A faucet on a three-hole sink needs a visible cover over the holes, under the faucet's body.

- Datum: the middle hole's centre, on the counter. The outer holes are 101.6 mm to each side; all are up to 38 mm across.
- Underneath lies a plastic filler with a foam seal, 251.4 x 52.4 mm, which must be hidden.
- The filler's central hub, 39.6 to 44.2 mm in diameter, stands on the counter; its top is 6.9 mm up.
- On top stands the body, a 50 mm rounded square on a soft gasket. A metal ring inside it, 43.5 mm across, presses down with up to 2 kN.
- A 33 mm threaded shank passes through the middle.
- Water, cleaners and wiping; bright finish to match the faucet.
- Quantity: 50,000 a year.

The hub carries the clamp, so the cover can be a thin skin: 0.61 mm stainless 304, blanked, drawn, pierced, polished and chromed. Between ring and hub it is only squeezed, at 2,000 N / 254 mm² = 8 MPa.

At 254 x 55 mm it hides the filler all round. The top is flat for 32 mm each side of the middle, which seats the body, and falls 2 mm toward the ends. The skirt slopes 6 degrees so the draw releases. The outer edge radius is 1.9 mm, about two thicknesses on the inside, which the sheet can follow.

The skirt ends 0.3 mm above the counter, so the hub takes the load and the edge doesn't. The 33.6 mm hole leaves 0.3 mm around the shank.

The model, in CadQuery:

```python
"""Deck plate."""

from math import atan, cos, radians, sin, tan
import cadquery as cq

PLATE_LENGTH, PLATE_WIDTH = 254, 55
PLATE_CORNER, PLATE_CORNER_R = (124.5, 22.3), 3.5
PLATE_FOOT, PLATE_TOP, PLATE_DROP, PLATE_FLAT = 0.3, 7.5, 2, 32
PLATE_SHEET, PLATE_EDGE_R, PLATE_SKIRT = 0.61, 1.9, 6
DECK_HOLE = 33.6


def plate_outline(inset, z):
    x, y = (v - inset for v in PLATE_CORNER)
    end, side = PLATE_LENGTH / 2 - inset, PLATE_WIDTH / 2 - inset
    outline = (
        cq.Workplane("XY", origin=(0, 0, z))
        .moveTo(-x, -y)
        .threePointArc((0, -side), (x, -y))
        .threePointArc((end, 0), (x, y))
        .threePointArc((0, side), (-x, y))
        .threePointArc((-end, 0), (-x, -y))
        .close()
        .val()
    )
    return outline.fillet2D(max(PLATE_CORNER_R - inset, 1), outline.Vertices())


def plate_form(inset, foot):
    """The plate as a solid block, its skin moved in by inset: flat under the body, falling to both ends."""
    top, end = PLATE_TOP - inset, PLATE_LENGTH / 2 + 1
    block = cq.Solid.makeLoft(
        [plate_outline(inset + (z - PLATE_FOOT) * tan(radians(PLATE_SKIRT)), z) for z in (foot, PLATE_TOP + 1)]
    )

    # the falling arcs leave the flat tangentially
    run = end - PLATE_FLAT
    fall_r = (run**2 + PLATE_DROP**2) / (2 * PLATE_DROP)
    half = atan(PLATE_DROP / run)
    mid_x, mid_z = PLATE_FLAT + fall_r * sin(half), top - fall_r * (1 - cos(half))
    profile = (
        cq.Workplane("XZ")
        .moveTo(-end, top - PLATE_DROP)
        .threePointArc((-mid_x, mid_z), (-PLATE_FLAT, top))
        .lineTo(PLATE_FLAT, top)
        .threePointArc((mid_x, mid_z), (end, top - PLATE_DROP))
        .lineTo(end, foot - 1)
        .lineTo(-end, foot - 1)
        .close()
        .extrude(PLATE_WIDTH, both=True)
    )

    return (
        cq.Workplane(obj=block)
        .intersect(profile)
        .edges()
        .filter(
            lambda e: e.BoundingBox().zmin > foot + 1
            and (abs(e.Center().y) > 5 or abs(e.Center().x) > PLATE_FLAT + 1)
        )
        .fillet(PLATE_EDGE_R - inset)
    )


plate = (
    plate_form(0, PLATE_FOOT)
    .cut(plate_form(PLATE_SHEET, PLATE_FOOT - 1))
    .cut(cq.Workplane("XY").circle(DECK_HOLE / 2).extrude(2 * PLATE_TOP))
)

result = plate
```
